Two joints of a robot arm each take their drive from a 750 W servo through a toothed belt. Design the pulley on the motor.

Measure from the motor's face. The shaft is 19 mm in diameter and 35 mm long. Its 6 mm key stands to a radius of 12 mm and runs from 4 to 33 mm. The belt is HTD 5M, 15 mm wide, centred 22 mm from the face. The driven pulley has 34 teeth and we want 34:32. That pulley guides the belt's edge on the side away from the motor; yours must guide the other. The pulley goes on first and then passes through a 70 mm hole in the motor's mounting plate.

Peak torque is 7.2 N m, reversing, at up to 5,400 rpm. It runs dry in a closed housing. 600 a year.

Thirty-two teeth of 5 mm pitch give an outside diameter of 49.8 mm. Peak torque loads the key with 7.2 / 0.0095 = 760 N. Over roughly 23 × 2.5 mm of keyway flank that is 13 MPa, so 6061-T6 is enough, and its low inertia helps a motor that reverses all day.

The blank is turned and the grooves are milled in from the free end. This works because the only flange is on the motor side. It is 55 mm across and passes the 70 mm hole easily. It stands 2.6 mm above the teeth and the belt's back 1.7 mm. A flange of 52.8 mm would stand only 1.5 mm high, 0.2 mm short of the belt's back, and the belt could climb it. The toothed face is 17 mm wide, leaving the belt 1 mm at each edge.

Toward the motor a 34 mm hub carries an M4 set screw directly over the key. There are 4.7 mm of metal above the keyway for its thread. The screw stops the pulley from creeping along the shaft, while the key takes the torque.

The model, in CadQuery:

```python
"""Motor pulley 32. Drawn on its servo's face: the flange is on the side opposite to the driven pulley's."""

import math
import cadquery as cq

LEAD_IN = 0.3


def polar(r, angle):
    return (r * math.cos(math.radians(angle)), r * math.sin(math.radians(angle)))


PULLEY_RIM = 1.5
PULLEY_FLANGE = 55  # across; it stands 0.9 above the belt's back
PULLEY_HUB = (4, 12)  # from the servo's face
SET_SCREW = (4, 5)
GROOVE_FLARE = 7  # of each flank of an HTD groove

# The servo's shaft
SHAFT_D = 19
KEY = (6, 12, 12.3)  # DIN 6885: width, radius over the key, radius over the keyway

# The HTD belt
PITCH = 5
TEETH = 32
CORD = 0.57  # pitch line above the pulley
GROOVE = (1.56, 2.16, 0.5)  # HTD form: radius of the bottom, depth, radius of the tips
FACE = 15 + 2

r = TEETH * PITCH / (2 * math.pi) - CORD
hole = SHAFT_D / 2
hub = KEY[1] + SET_SCREW[1]
rim_r = PULLEY_FLANGE / 2
teeth = -PULLEY_HUB[1] - PULLEY_RIM
end = teeth - FACE


def groove_flank():
    """One side of a groove on the x axis: where its tip radius leaves the rim, the middle of the tip, and the two ends of its flared flank."""
    bottom, depth, tip = GROOVE
    along = cq.Vector(*polar(1, GROOVE_FLARE))
    across = cq.Vector(*polar(1, GROOVE_FLARE + 90))
    root = cq.Vector(r - depth + bottom, 0)
    beside = root + across * (bottom + tip)
    centre = beside + along * (math.sqrt((r - tip) ** 2 - beside.dot(across) ** 2) - beside.dot(along))
    middle = centre + (centre.normalized() - across).normalized() * tip
    return [(p.x, p.y) for p in (centre.normalized() * r, middle, centre - across * tip, root + across * bottom)]


def pulley_groove():
    rim, middle, high, low = groove_flank()
    out = r + 0.5
    return (
        cq.Workplane("XY", origin=(0, 0, end))
        .moveTo(out, -rim[1])
        .lineTo(out, rim[1])
        .lineTo(*rim)
        .threePointArc(middle, high)
        .lineTo(*low)
        .threePointArc((r - GROOVE[1], 0), (low[0], -low[1]))
        .lineTo(high[0], -high[1])
        .threePointArc((middle[0], -middle[1]), (rim[0], -rim[1]))
        .close()
        .extrude(FACE)
    )


# Half section, with its lead-in chamfers
pulley = (
    cq.Workplane("XZ")
    .polyline([
        (hole + LEAD_IN, -PULLEY_HUB[0]),
        (hub - LEAD_IN, -PULLEY_HUB[0]),
        (hub, -PULLEY_HUB[0] - LEAD_IN),
        (hub, -PULLEY_HUB[1]),
        (rim_r, -PULLEY_HUB[1]),
        (rim_r, teeth + 0.3),
        (r, teeth + 0.3),
        (r, end + LEAD_IN),
        (r - LEAD_IN, end),
        (hole, end),
        (hole, -PULLEY_HUB[0] - LEAD_IN),
    ])
    .close()
    .revolve(360, (0, 0, 0), (0, 1, 0))
)

groove = pulley_groove()
for k in range(TEETH):
    pulley = pulley.cut(groove.rotate((0, 0, 0), (0, 0, 1), 360 * k / TEETH))

keyway = cq.Workplane("XY").box(KEY[2], KEY[0], 100, centered=(False, True, True))

# The set screw's hole opens into the keyway
set_screw_hole = (
    cq.Workplane("YZ", origin=(hub, 0, -sum(PULLEY_HUB) / 2))
    .circle(SET_SCREW[0] / 2)
    .extrude(-(SET_SCREW[1] + 3.5))
)

result = pulley.cut(keyway).cut(set_screw_hole)
```
